A controller is pushed into a door from the front and pulled tight from behind by four clamps. Design the clamp: 2,400 a year, fitted by hand with a screwdriver.

Take x = 0 on the outer face of the controller's skirt at its root, x outward, and measure depth from the back of the door. The skirt is plastic and ends at 18.5 mm. It is 2 mm thick at its root, but both its faces are drafted: at the clamp's window it lies between x = -0.2 and -1.8, and at its end between -0.26 and -1.74. It has a window 8.4 mm wide between depths 6.5 and 11.5 mm; the clamp pulls on the window's rear edge. The door's steel begins at x = 1, and an M4 screw held by the clamp pushes on it. Nothing may stand out behind the skirt's end except the screw.

Each clamp holds about 50 N for years, against a foam gasket, at up to 55 °C. It must not fall out of the window while the screw is tightened.

The screw pushes beside the skirt, so the clamp wants to tip. It therefore holds at three places. A tongue, 8 mm wide and 3 mm thick, goes through the window and pulls on its rear edge. The heel leans on the skirt 7 mm further back and takes the tipping force.

Behind the skirt the tongue has a hook 1.6 mm deep, which keeps the clamp in place while the screw is turned. It stays loaded afterwards: the heel pushes the clamp outward with 50 N x 6.2 mm / 7 mm, about 44 N, and the hook holds against that. Tongue and hook together are 4.6 mm high and pass the 5 mm window.

The screw's axis is 6 mm from the skirt, so its tip lands on steel with 3 mm to spare. The body starts at 8.5 mm depth, and its heel ends level with the skirt. The skirt is thinner than the 2 mm throat, and the heel starts 0.4 mm off it, so the clamp tips by 0.6 mm in 7, nearly 5°, before heel and hook bear. With a flat rear face, the boss's outer edge, 11 mm out, would then stand 0.9 mm behind the skirt's end, where nothing but the screw may. The skirt bends too. If 50 mm of its length shares the clamp's 50 N x 6.2 mm = 310 N mm, a wall 1.7 mm thick with a modulus of 2,300 MPa turns by about 8° over the 22 mm to its root. That takes the boss's edge another 1.6 mm back, and creep at 55 °C may double it, to 4.1 mm in all. The rear face therefore slopes forward, by 5 mm from the heel to the boss's outer edge, which leaves 0.9 mm to spare. To keep 2 mm of plastic behind the insert, boss and insert start 4 mm nearer the door than the tongue, at 4.5 mm depth. The clamp goes in up to 2 mm further forward, so that its hook passes the window, and the boss is then still 2.5 mm off the door. The bending also loads the skirt with about 13 MPa for years, so a clamped controller must first be tried at 55 °C.

It is moulded in PC-ABS V0. A thread in plastic would creep under a lasting load, so the 10 mm boss is moulded round a metal M4 insert, 8 mm long.

The model, in CadQuery:

```python
"""Controller clamp. Its tongue hooks behind the skirt, its heel leans on it, and its screw bears on the back of the door.

z = 0 is the tongue's front face, at 8.5 mm depth, and z runs toward the door.
SKIRT_L and CLAMP_Z count from the door's front face, 1.5 mm before its back.
"""

import math
import cadquery as cq

DRAFT = 1
SKIRT_T = 2
ROOT_R = 0.6
SKIRT_L = 20
CLAMP_Z = -10
CLAMP_OUT = 6
CLAMP_BOSS_D = 10
CLAMP_TONGUE, CLAMP_HOOK, INSERT_D, INSERT_L = (8, 3), 1.6, 5, 8
CLAMP_SLANT, BOSS_LEAD = 5, 4  # the rear face's slope, from heel to boss's edge; the boss's start before the tongue

CLAMP_REACH = SKIRT_T + CLAMP_HOOK

(width, tongue), length = CLAMP_TONGUE, SKIRT_L + CLAMP_Z
slope = math.tan(math.radians(DRAFT))

outline = cq.Sketch().rect(CLAMP_OUT + CLAMP_REACH, width).vertices().fillet(1)
clamp = (
    cq.Workplane("XY")
    .workplane(invert=True)
    .center((CLAMP_OUT - CLAMP_REACH) / 2, 0)
    .placeSketch(outline)
    .extrude(length, taper=DRAFT)
)

throat = (
    cq.Workplane("XZ")
    .polyline([
        (0, -tongue), (-SKIRT_T, -tongue), (-SKIRT_T - slope * CLAMP_HOOK, -tongue - CLAMP_HOOK),
        (-2 * CLAMP_REACH, -tongue - CLAMP_HOOK), (-2 * CLAMP_REACH, -length), (slope * (length - tongue), -length),
    ])
    .close()
    .extrude(width, both=True)
    .edges("|Y and >Z")
    .fillet(ROOT_R / 2)
)

boss = cq.Workplane(
    obj=cq.Solid.makeCone(CLAMP_BOSS_D / 2 - 0.2, CLAMP_BOSS_D / 2, length, pnt=cq.Vector(CLAMP_OUT, 0, -length))
)

clamp = clamp.cut(throat).union(boss)
clamp = (
    clamp.edges()
    .filter(lambda e: e.BoundingBox().zlen > length - 1 and e.Center().x < CLAMP_OUT)
    .fillet(2)
)

# The tightened clamp tips back, so its rear face slopes forward
boss_edge = CLAMP_OUT + CLAMP_BOSS_D / 2
slant = (
    cq.Workplane("XZ")
    .polyline([(0, -length), (2 * boss_edge, 2 * CLAMP_SLANT - length), (2 * boss_edge, -2 * length)])
    .close()
    .extrude(width, both=True)
)

# The boss's front lies in the mould's other half, and is 0.2 smaller in radius in case the halves don't quite meet
boss_front = cq.Workplane(
    obj=cq.Solid.makeCone(CLAMP_BOSS_D / 2 - 0.2, CLAMP_BOSS_D / 2 - 0.3, BOSS_LEAD, pnt=cq.Vector(CLAMP_OUT, 0, 0))
)

clamp = clamp.cut(slant).union(boss_front)

result = (
    clamp.faces(">Z")
    .workplane(origin=(CLAMP_OUT, 0, 0))
    .cboreHole(2 * 2.1, INSERT_D, INSERT_L)
)
```
